To see the floor behind it, our guide robot carries a depth camera on the back of its mast. Children will hang on it: allow 150 N straight down at the camera.

Work from the upper of two M4 fixing points in the mast's back. The lower one is 18 mm below it. The back is 49 mm wide there, very slightly convex, and faces 5.6° below level. A cable grommet 20 mm across sits 54 mm below the upper point and must stay free.

The camera is a bar, 166 wide, 34 deep and 24 high, with a 1/4-20 socket in the middle of its top. That socket belongs 47 mm behind and 54 mm below the upper point, with the camera looking rearward and 20° down. Ten a year.

With the socket in the camera's top, the camera can hang under a simple angle: one leg on the mast, the other sloping down and back at 20° over the camera. One bend in 3 mm 5052 makes it, cut by laser, then tumbled and powder coated.

The load hangs about 45 mm behind the mast, which gives 150 × 45 = 6.75 N m. The angle is 44 mm wide. Even if all of that reached the section through the lower screw hole, it would see 6,750/(39.5 × 3²/6) = 114 MPa, below the 160 or so at which this sheet yields. A pull at the bar's end also twists the angle and may bend it; that is to be tested.

The bend lies above the grommet, so the lead enters the mast beneath the sloping leg. Two 4.5 mm holes take the M4 screws, and a 7 mm hole the camera's.

The model, in build123d:

```python
"""Rear camera bracket. An angle on the mast's back, under which the rear camera hangs.

The origin is on the floor under the middle of the robot's axle; +x is the robot's rear and +z is up. The upper fixing point lies at x = 177, y = 0, z = 792.
"""

import math
from build123d import *

FRONT, REAR = -1, 1
CLEAR = {3: 3.4, 4: 4.5, 5: 5.5, 6: 6.6, 8: 9}  # clearance holes, ISO 273 medium
CAMERA_HOLE = 7
MAST_ARC = {FRONT: (-1010, 1160, 1120), REAR: (-1070, 905, 1252)}  # centre x, centre z and radius of each edge
SPACER_Z = {FRONT: (572, 670, 900, 1012), REAR: (600, 792, 950)}  # heights of the screws in the mast's front and back; the second at the rear is this bracket's upper one
BRACKET_NUT_Z, REAR_BRACKET_W = 774, 44  # the rear camera bracket's second screw
ARM_T = 3
CAMERA = (34, 166, 24)
CAMERA_TILT = 20
CAMERA_AT = {FRONT: (-205, 761), REAR: (220, 727)}


def polar(r, degrees, about=(0, 0)):
    return about[0] + r * math.cos(math.radians(degrees)), about[1] + r * math.sin(math.radians(degrees))


def sheet_section(points, t, r):
    """The section of sheet t thick, bent to inner radius r, along the corners of its middle line."""
    corners = [Vector(*p) for p in points]
    ways = [(b - a).normalized() for a, b in zip(corners, corners[1:])]
    lefts = [Vector(-w.Y, w.X) for w in ways]
    mitres = [lefts[0], *[(a + b) / (1 + a.dot(b)) for a, b in zip(lefts, lefts[1:])], lefts[-1]]
    turns = [0, *[a.cross(b).Z for a, b in zip(ways, ways[1:])], 0]
    outline = [(c + m * side * t / 2, (r if turn * side > 0 else r + t) if turn else 0) for side in (1, -1) for c, m, turn in list(zip(corners, mitres, turns))[::side]]
    face = Face(Wire.make_polygon([c for c, _ in outline]))
    for corner, radius in outline:
        if radius:
            face = face.fillet_2d(radius, [face.vertices().sort_by_distance(corner)[0]])
    return face


def mast_point(end, z, inset=0):
    """x and z of the place that lies inset inside the mast's front or rear edge at height z."""
    x0, z0, r = MAST_ARC[end]
    return polar(r - end * inset, math.degrees(math.asin((z - z0) / r)), (x0, z0))


def mast_frame(end, z, inset=0):
    """A plane there whose z points out of the mast and whose x runs across it."""
    (x, h), (x0, z0, _) = mast_point(end, z, inset), MAST_ARC[end]
    return Plane((x, 0, h), x_dir=(0, 1, 0), z_dir=(end * (x - x0), 0, end * (h - z0)))


def camera_frame(end):
    """The face of a lower camera that has its thread; z points up from it, and the camera looks along -x."""
    (x, z), tilt = CAMERA_AT[end], math.radians(CAMERA_TILT)
    up = Vector(end * math.sin(tilt), 0, math.cos(tilt))
    return Plane(Vector(x, 0, z) + up * CAMERA[2] / 2, x_dir=(-end * math.cos(tilt), 0, math.sin(tilt)), z_dir=up)


BRACKET_SEATS = [mast_frame(REAR, z, -ARM_T - 0.03) for z in (BRACKET_NUT_Z, SPACER_Z[REAR][1])]

frame, seat, t = camera_frame(REAR), mast_frame(REAR, (BRACKET_NUT_Z + SPACER_Z[REAR][1]) / 2, -ARM_T / 2), ARM_T
tip = frame.from_local_coords((-14, 0, t / 2))
upward = Vector(-seat.z_dir.Z, 0, seat.z_dir.X)
corner = tip + frame.x_dir * ((seat.origin - tip).dot(seat.z_dir) / frame.x_dir.dot(seat.z_dir))
top = seat.origin + upward * 17
with BuildPart() as bracket:
    extrude(Plane.XZ * sheet_section([(p.X, p.Z) for p in (top, corner, tip)], t, t), amount=REAR_BRACKET_W / 2, both=True)
    with Locations(frame):
        Cylinder(CAMERA_HOLE / 2, 8, mode=Mode.SUBTRACT)
    with Locations(*[Plane(screw.origin, z_dir=seat.z_dir) for screw in BRACKET_SEATS]):
        Hole(CLEAR[4] / 2, t + 0.5)

result = bracket.part
```
